- Guides five leads out of a servo motor's housing into its terminal box, stops them chafing and keeps their slack in the box.
- Datum: outer face of the housing wall, centre of the hole, Z up, Y along the motor.
- Hole: 20 mm, widened to 22 mm for the first 2 mm. The wall is curved inside: 5.3 mm thick at the front and rear of the hole, 6.4 at its sides.
- Three phase leads, 1.8 mm, at X −5, 0 and 5, Y −1. Two brake leads, 1.4 mm, at X ±1.5, Y 5.
- Nothing may stand above the wall's outer face.
- It goes in from outside, down leads already in place.
- About 90 °C, some oil mist, vibration. 20,000 a year.

It must stretch over a hole's edge and grip wires without cutting them, so it is moulded in NBR, which also stands the oil and heat.

The 21.6 mm flange fills the 2 mm recess and ends flush. Below it the body is 20.6 mm across, 0.3 mm a side tighter than the hole. A bead 0.5 mm high starts 5.5 mm down and snaps under the wall at front and rear, where the wall is 5.3 mm thick.

The leads pass through a 2 mm web. Their holes are 0.3 mm smaller than the leads, 1.5 and 1.1 mm, so friction holds the slack above. Below the web only a skirt about 1.4 mm thick remains; it folds inward as the bead goes through. The bead is low enough to strip out of the mould without a split cavity.

CAD program (build123d, mm):

```python
"""Lead grommet. Grips each lead, so that the slack stays in the box. Z is up from the box's seat; a bead snaps under the wall."""

from build123d import *

LEAD_HOLE_D = 20
GROMMET_SEAT_D = 22
GROMMET_SEAT = 2
GROMMET_H, GROMMET_GRIP, GROMMET_BEAD, GROMMET_WALL = 6.7, 0.3, 0.5, 1.4
PHASE_LEAD_D, BRAKE_LEAD_D, LEAD_GRIP = 1.8, 1.4, 0.3  # the grommet's holes are so much smaller than the leads
PHASE_WAYS = {"U": (-5, -1), "V": (0, -1), "W": (5, -1)}  # through the grommet
BRAKE_WAYS_AT = 5
BRAKE_WAYS = {"G": (1.5, BRAKE_WAYS_AT), "H": (-1.5, BRAKE_WAYS_AT)}


def half_section(*points):
    """The outline to revolve about Z, through points (r, z) or (r, z, corner radius)."""
    with BuildSketch(Plane.XZ) as section:
        Polygon(*[p[:2] for p in points], align=None)
        for r, z, radius in (p for p in points if len(p) == 3):
            fillet(section.vertices().sort_by_distance((r, z, 0))[0], radius)
    return section.sketch


flange, body = GROMMET_SEAT_D / 2 - 0.2, LEAD_HOLE_D / 2 + GROMMET_GRIP
with BuildPart() as grommet:
    revolve(half_section(
        (0, 0), (flange, 0), (flange, -GROMMET_SEAT), (body, -GROMMET_SEAT), (body, 1.2 - GROMMET_H), (body + GROMMET_BEAD, 0.8 - GROMMET_H),
        (body - GROMMET_BEAD, -GROMMET_H), (body - GROMMET_WALL, -GROMMET_H), (body - GROMMET_WALL - 0.1, -GROMMET_SEAT, 0.8), (0, -GROMMET_SEAT)), Axis.Z)
    for ways, d in ((PHASE_WAYS, PHASE_LEAD_D), (BRAKE_WAYS, BRAKE_LEAD_D)):
        with Locations(*ways.values()):
            Hole((d - LEAD_GRIP) / 2)

result = grommet.part
```
